This is the 185 mm middle section of a model sailboat's hull, and it carries the keel. Measure from its aft face, the centreline and the deck. The aft section is 160 mm wide and 68 deep, the forward one 128 wide and 82 deep, both with a hard chine. The stern's spigot enters 5 mm at the back, 1.35 mm inside the outer surface, and the next section fits over the front with a 1.2 mm skin. A fin of 60 × 7.4 mm foil section slides through from below, leading edge at 173 and foot raked 1.5 degrees aft. An M3 × 20 bolt with a lock nut crosses its head at 166, 3.8 above the deck. Laid flat, the fin puts 1.6 N m on the hull's bottom; lifting jerks it with 25 N. A battery box 50 wide rests 49 below the deck, centred 11 to port, its front at 61. A sheet eye needs a 2 × 4 slot at 105, 36 to port, between a washer of 10 on the deck and an anchor disk of 12 under it; resin seals the slot. Sixty a year, always wet.

The fin decides this piece. A slot cut in deck and bottom would flood the hull, so a closed case joins the two. Its walls are about 1.5 mm and the fin has 0.3 mm of play a side. The fin's 1.6 N m becomes a couple of about 20 N over the 79 mm between bottom and deck.

I print it in PLA, standing on its aft end, so the 1.2 mm skin needs no support. The case would then start in mid-air, so a 1.6 mm web with 45 degree edges grows forward and carries it. Two cheeks on the deck, 19 mm across, take the bolt, and their aft faces slope for the same reason. The nut sits in a hexagonal pocket to port, so one screwdriver is enough. Two rebated rails seat the battery box and stop its front end. A flat pad in the deck gives the sheet eye level seats above and below. At the front the skin steps in to form a 5 mm tapered spigot.

The part in CadQuery (millimetres):

```python
"""Hull middle: x forward from the boat's transom, so this section's aft face is at x = 185; y to port, z up from the deck."""

import math
import cadquery as cq

WALL, TRANSOM_WALL, WEB = 1.2, 1.6, 1.6
GLUE, PLAY = 0.15, 0.3  # gap a side in glued seats and in sliding fits
SEAMS = (0, 185, 370, 510, 680, 695)  # stern, middle, foredeck, bow, nose cap
LIP, LIP_LEAD = 5, 0.5  # spigot at each seam and its taper
LINES = (  # x, half beam, ridge, deck edge, gunwale bevel, chine half beam, chine, keel
    (0, 80, 0, 0, 2.5, 71, -33, -44),
    (90, 82, 0, 0, 2.5, 72, -45, -60),
    (185, 80, 0, 0, 3, 68, -51, -68),
    (280, 73, 0, -1, 3.5, 61, -56, -76),
    (370, 64, 0, -2, 4, 52, -62, -82),
    (450, 55, 0, -3.5, 4.5, 43, -67, -85),
    (530, 44, -1, -5.5, 5, 34, -70, -85),
    (600, 29, -5.5, -9, 4.5, 22, -72, -83),
    (650, 15, -10, -12, 3, 11, -73, -80),
    (680, 6.5, -12.5, -13.5, 2.2, 5, -73, -77),
    (695, 2.5, -14, -14.4, 1, 2.2, -73, -75),
)
KEEL_FLAT = 3
EYES = ((290, 36), (402, 0))  # sheet eyes
PAD_TOP = 0.05
PAD_T = 2.2
ANCHOR_D = 12
WASHER_D = 10
EYE_SLOT = (2, 4)
TRAY_TOP = -26
STANDARD = dict(case=(40, 20), shaft=10, below=26.5, above=9.5, lead=22, lugs=54, holes=(48, 10), hole=4.2, spline=5.8, teeth=25, screw=3)  # standard servo
HORN_GAP = 0.5
HORN_H = 5
HORN_SUNK = 1
M3_HOLE = 3.4
ARM_Z = TRAY_TOP + STANDARD["above"] + HORN_GAP + HORN_H - HORN_SUNK
BOX_X, BOX_Y, BOX_L, BOX_W, BOX_H = 180, 11, 66, 50, 33
BOX_Z = ARM_Z - 4 - BOX_H  # the sail servo's arm swings 4 above the battery box
KEEL_X, KEEL_RAKE = 358, 1.5
CHORD = 60
FIN_T = 7.4
FIN_HEAD = 8
BOLT_X = -7
BOLT_Z = 3.6
CHEEK_W = 19
CHEEK_L = 10
NUT_AF = 5.5
NUT_H = 4
KEEL_AXES = cq.Location((KEEL_X, 0, 0), (0, 1, 0), KEEL_RAKE)
BOLT_AXES = KEEL_AXES * cq.Location((BOLT_X, 0, BOLT_Z), (1, 0, 0), 90)  # z to starboard


def faired(rows, x):
    """The row at x, on smooth curves through the rows that never overshoot them."""
    rates = [[(v - u) / (b[0] - a[0]) for u, v in zip(a, b)] for a, b in zip(rows, rows[1:])]
    slopes = [rates[0], *([2 * p * q / (p + q) if p * q > 0 else 0 for p, q in zip(a, b)] for a, b in zip(rates, rates[1:])), rates[-1]]
    k = min(max(sum(row[0] <= x for row in rows) - 1, 0), len(rows) - 2)
    h = rows[k + 1][0] - rows[k][0]
    t = (x - rows[k][0]) / h
    return [(1 + 2 * t) * (1 - t) ** 2 * a + t * (1 - t) ** 2 * h * p + t * t * (3 - 2 * t) * b + t * t * (t - 1) * h * q for a, b, p, q in zip(rows[k], rows[k + 1], slopes[k], slopes[k + 1])]


def station(x, inset=0.0):
    """The hull's section at x: ridge, deck edge, gunwale, chine and keel flat."""
    _, beam, ridge, edge, bevel, chine_beam, chine, keel = faired(LINES, x)
    side = [(beam - bevel, edge), (beam, edge - bevel), (chine_beam, chine), (KEEL_FLAT / 2, keel)]
    corners = [cq.Vector(x, y, z) for y, z in [(0, ridge), *side, *((-y, z) for y, z in side[::-1])]]
    inward = [(b - a).normalized().cross(cq.Vector(1, 0, 0)) for a, b in zip(corners, corners[1:] + corners[:1])]
    return cq.Wire.makePolygon([p + (m + n) * (inset / (1 + m.dot(n))) for p, m, n in zip(corners, inward[-1:] + inward, inward)], close=True)


def hull_body(aft, fore, inset=0.0):
    return cq.Solid.makeLoft([station(aft + (fore - aft) * k / 6, inset) for k in range(7)])


def hull_shell(k):
    """The skin of one section, with the spigot that enters the next."""
    aft, fore = SEAMS[k], SEAMS[k + 1]
    spigot = WALL + GLUE
    return (
        cq.Workplane(obj=hull_body(aft, fore))
        .union(cq.Workplane(obj=cq.Solid.makeLoft([station(fore, spigot), station(fore + LIP, spigot + LIP_LEAD)], True)))
        .cut(cq.Workplane(obj=hull_body(aft if k else TRANSOM_WALL, fore - 4, WALL)))
        .cut(cq.Workplane(obj=cq.Solid.makeLoft([station(fore - 4, WALL), station(fore - 1, spigot + WALL), station(fore + LIP, spigot + WALL + LIP_LEAD)], True)))
    )


def foil(chord, thick, grow=0.0, nose=0.0, tail=0.9):
    """A four-digit NACA section with a blunt tail, nose toward +x, grown by a gap or a wall."""
    def half(t):
        s = t * t
        return cq.Vector(nose - chord * s, 5 * thick * (0.2969 * t - 0.126 * s - 0.3516 * s**2 + 0.2843 * s**3 - 0.1036 * s**4) + s**2 * tail / 2, 0)

    side = [half(k / 10) + (half(k / 10 + 0.001) - half(k / 10 - 0.001)).normalized().cross(cq.Vector(0, 0, 1)) * grow for k in range(1, 11)]
    side[-1] = side[-1] - cq.Vector(grow, 0, 0)
    port = [cq.Vector(nose + grow, 0, 0), *side]
    starboard = [cq.Vector(p.x, -p.y, 0) for p in port[::-1]]
    across, aft, steps = cq.Vector(0, side[0].y, 0), (port[-1] - port[-2]) * 1.05, list(range(len(port)))
    return cq.Face.makeFromWires(cq.Wire.assembleEdges([
        cq.Edge.makeSpline(port, tangents=[across, aft], parameters=steps, scale=False),
        cq.Edge.makeLine(port[-1], starboard[0]),
        cq.Edge.makeSpline(starboard, tangents=[cq.Vector(-aft.x, aft.y, 0), across], parameters=steps, scale=False),
    ]))


def keel_prism(section, top, depth):
    """A foil section carried down the raked keel axis from top."""
    prism = cq.Solid.extrudeLinear(section, cq.Vector(0, 0, -depth))
    return cq.Workplane(obj=prism.moved(KEEL_AXES * cq.Location((0, 0, top))))


def eye_pad(x, y):
    """Flat seats in the deck for an anchor's disk and washer."""
    return (
        cq.Workplane("XZ")
        .polyline([(0, 0), (WASHER_D / 2 + 0.5, 0), (ANCHOR_D / 2 + 2, -0.9), (ANCHOR_D / 2 + 0.5, -PAD_T), (0, -PAD_T)])
        .close()
        .revolve(360, (0, 0, 0), (0, 1, 0))
        .translate((x, y, PAD_TOP))
    )


tail, rail, bolt = KEEL_X - CHORD - 9, SEAMS[1] - 2, KEEL_X + BOLT_X

# keel case, with a swallow-tailed web that carries it in the printer
inside = keel_prism(foil(CHORD + 8, FIN_T + 3.6, nose=2, tail=WEB + 0.6), 5, 95)
web = (
    cq.Workplane("XZ")
    .polyline([(tail - 40, 2), (tail, -38), (tail - 44, -82), (tail + 8, -82), (tail + 8, 2)])
    .close()
    .extrude(WEB / 2, both=True)
)
inside = inside.union(web)
# rebated rails that seat the battery box
for side in (-1, 1):
    inside = inside.union(
        cq.Workplane("XZ")
        .workplane(offset=side * (BOX_W / 2 - 0.5) - BOX_Y)
        .polyline([(rail + 28, BOX_Z + 3), (BOX_X + BOX_L + 2, BOX_Z + 3), (BOX_X + BOX_L + 2, BOX_Z - 25), (rail, BOX_Z - 25)])
        .close()
        .extrude(2, both=True)
    )
battery_box = cq.Workplane("XY", origin=(BOX_X, BOX_Y, BOX_Z)).box(BOX_L, BOX_W + 2 * GLUE, 5, centered=(False, True, False))
inside = inside.cut(battery_box).intersect(cq.Workplane(obj=hull_body(SEAMS[1] + LIP + 1, SEAMS[2], WALL / 2)))

middle = hull_shell(1).union(inside).union(eye_pad(*EYES[0]))
# cheeks for the keel bolt, sloped aft so that they print, with the nut's pocket to port
cheeks = (
    cq.Workplane("XZ", origin=(bolt - CHEEK_L / 2, 0, 0))
    .polyline([(-FIN_HEAD - 1, -1), (CHEEK_L, -1), (CHEEK_L, FIN_HEAD - 2), (CHEEK_L - 2, FIN_HEAD), (0, FIN_HEAD)])
    .close()
    .extrude(CHEEK_W / 2, both=True)
)
nut = (
    cq.Workplane("XY", origin=(0, 0, -CHEEK_W / 2))
    .polygon(6, (NUT_AF + 2 * GLUE) / math.cos(math.pi / 6))
    .extrude(NUT_H)
)
bolt_hole = cq.Workplane("XY").circle(M3_HOLE / 2).extrude(CHEEK_W / 2, both=True)
middle = (
    middle.union(cheeks)
    .cut(cq.Workplane(obj=nut.val().moved(BOLT_AXES)))
    .cut(cq.Workplane(obj=bolt_hole.val().moved(BOLT_AXES)))
    .cut(keel_prism(foil(CHORD, FIN_T, PLAY), FIN_HEAD + 2, 100))
    .cut(cq.Workplane("XY", origin=(*EYES[0], 0)).box(*EYE_SLOT, 8))
)

result = middle
```
